Where a cable port passes through a server card's metal bracket, a gap remains that leaks radio noise. This part fills it and joins the two metals electrically.

Seen from the rear, all sizes share the centre of the port's nose:

- nose: 19 x 7.4 mm
- window in the bracket: 19.8 x 8.2 mm
- flat seat on the port frame, behind the bracket: 25 x 11.4 mm
- distance from the bracket's inner face to the seat: 2.0 mm once the bracket is screwed down

It is slipped over the nose by hand and must stay there while the bracket is fitted. No water seal is needed. The air reaches 55 °C. 100,000 are used a year.

Contact all round, with little force on a thin bracket, points to a soft conductive material: nickel-coated foam, cut flat on a steel-rule die.

The sheet is 3 mm thick. The 2.0 mm gap squeezes it by a third, which takes up unevenness in bracket and seat. The outside is 23 x 11.4 mm, so it fills the seat's height and overlaps the window's edge by 1.6 mm on every side.

The hole is 18.7 x 7.1 mm, 0.15 mm smaller a side than the nose. That light grip holds the ring in place until the bracket comes. Its webs are 2.15 mm wide, enough to cut and handle. How well it shields is to be tested.

CAD program (FreeCAD, mm):

```python
"""Gasket."""

import FreeCAD as App
import Part
from FreeCAD import Vector

NOSE_W = 19
NOSE_LOW = 0.4
NOSE_H = 7.8
GASKET_T = 3
GASKET_WEB = 2
GASKET_GRIP = 0.15
GASKET = (NOSE_W + 2 * GASKET_WEB, NOSE_H - NOSE_LOW + 2 * GASKET_WEB)
GASKET_HOLE = tuple(size - 2 * (GASKET_WEB + GASKET_GRIP) for size in GASKET)
FLAT_R = 0.6


def centred_box(width, depth, height):
    return Part.makeBox(width, depth, height, Vector(-width / 2, -depth / 2, 0))


gasket = centred_box(*GASKET, GASKET_T)
upright = [
    edge for edge in gasket.Edges
    if abs(edge.Vertexes[0].Z - edge.Vertexes[-1].Z) > GASKET_T / 2
]
gasket = gasket.makeFillet(FLAT_R, upright)
gasket = gasket.cut(centred_box(*GASKET_HOLE, GASKET_T))

result = gasket
Part.show(result)
```
